- Passes a control lever's push to a sleeve that spins with a helicopter's tail rotor. The ring itself does not turn.
- Holds the outer ring of a ball bearing, 8 × 16 × 5 mm, whose inner ring turns at 8,300 rpm.
- Datum: the bearing's axis and mid-plane.
- A link ball on an M3 screw: ball centre 17.5 mm from the axis, in the mid-plane. Its seat lies 4 mm inside the ball's centre, and 4 mm of screw enters the ring.
- Push: up to 110 N along the axis, either way, at the ball.
- At full travel a fixed housing stands 2.5 mm from one bearing face. Rotating arms start 6.5 mm beyond the other, round a boss of 10.5 mm diameter.
- 100 a year.

The ring must fit between a housing and spinning arms, so it stays close to the bearing: 19 mm across and 6.5 mm thick, with a 1.5 mm wall. It stands 0.5 mm proud on the housing side and 1 mm on the other, which keeps 2 mm and 5.5 mm free.

The bearing goes into a 16.02 mm seat with retaining compound. A 1 mm lip with a 13 mm opening stops its outer ring and takes the push one way; the compound takes it the other way. The opening clears the rotating boss by 1.25 mm.

A tapering boss reaches 13.5 mm from the axis and seats the ball. Its M3 thread has 5.5 mm of metal, so the 4 mm of screw stops short of the bearing. The part is milled from 6061 and anodised.

CAD program (FreeCAD, mm):

```python
"""Pitch ring. Its bearing lies from z = 0; the ball hangs at +y."""

import FreeCAD as App
import Part
from FreeCAD import Vector

BOND_PLAY = 0.02
EDGE = 0.3
BOOM_BEARING = (8, 16, 5)  # 688
CASE_R = 15.5
RING_D = 19
RING_BOSS = CASE_R - 2

_, outside, width = BOOM_BEARING
seat_r = (outside + BOND_PLAY) / 2
bottom = Vector(0, 0, -0.5)

ring = Part.makeCylinder(RING_D / 2, width + 1.5, bottom)
ring.rotate(Vector(0, 0, 0), Vector(0, 0, 1), 90)  # the seam lies inside the boss
corners = [(-7, 6), (7, 6), (3, RING_BOSS), (-3, RING_BOSS)]
outline = Part.makePolygon([Vector(x, y, -0.5) for x, y in corners + corners[:1]])
boss = Part.Face(outline).extrude(Vector(0, 0, width + 1.5))
piece = ring.fuse(boss).removeSplitter()

# bearing seat with its lead-in
piece = piece.cut(Part.makeCylinder(seat_r, width + 0.5, bottom))
piece = piece.cut(Part.makeCone(seat_r + EDGE, seat_r, EDGE, bottom))
# opening above the bearing
piece = piece.cut(Part.makeCylinder((outside - 3) / 2, width, Vector(0, 0, 1)))
# hole through the boss
piece = piece.cut(Part.makeCylinder(3 / 2, RING_BOSS, Vector(0, RING_BOSS, width / 2), Vector(0, -1, 0)))

result = piece.removeSplitter()
Part.show(result)
```
